A vise's jaw slides out from under a cover, and a wiping strip has to keep chips and coolant from following it back in.

- The strip sits in a groove in the cover's underside: 40 long, 3.5 wide, 1.7 deep, with round ends.
- Below it runs the jaw's flat steel back, 34.2 wide and 0.1 mm lower than the cover's underside.
- On either side lies a fixed plate, level with the cover's underside. The plates are 34.4 apart, and the narrow gaps beside the jaw must be bridged too.
- Motion: 13.5 mm each way at 25 mm/s.
- Mineral grease, coolant, 5 to 60 °C.
- It must be replaceable with the cover off, without glue.

Two per vise, 600 a year.

Grease and mineral oil rule out natural rubber; NBR stands both over this temperature range. A flat strip is all the groove asks for, so it is cut from 2 mm sheet on a steel-rule die.

The thickness sets the wiping pressure. In a 1.7 mm groove the strip stands out 0.3 mm. It crosses the 0.1 mm gap to the jaw and is squeezed by 0.2 there, a tenth of its thickness, which wipes without much drag. On the fixed plates it is squeezed by the full 0.3. Ordinary 2 mm sheet can be 0.2 thin, which would leave no squeeze on the jaw at all, so the sheet is gauged before cutting and used only from 1.9 to 2.1 mm: that keeps 0.1 to 0.3 on the jaw.

At 39 mm long it laps 2.3 mm on to each plate, and so covers the gaps beside the jaw. It is 2.5 mm wide in a 3.5 mm groove, because squeezed rubber needs somewhere to go. The ends are round like the groove's. Once the cover is down, the groove holds it; until then it lies loose there, and a dab of grease keeps it from dropping out.

The part in OpenSCAD (millimetres):

```openscad
// Scraper.

$fn = 96;

SCRAPER_L = 39;
SCRAPER_W = 2.5;
SCRAPER_T = 2;

module scraper() {
    linear_extrude(SCRAPER_T)
        hull()
            for (side = [-1, 1])
                translate([0, side * (SCRAPER_L - SCRAPER_W) / 2])
                    circle(d = SCRAPER_W);
}

scraper();
```
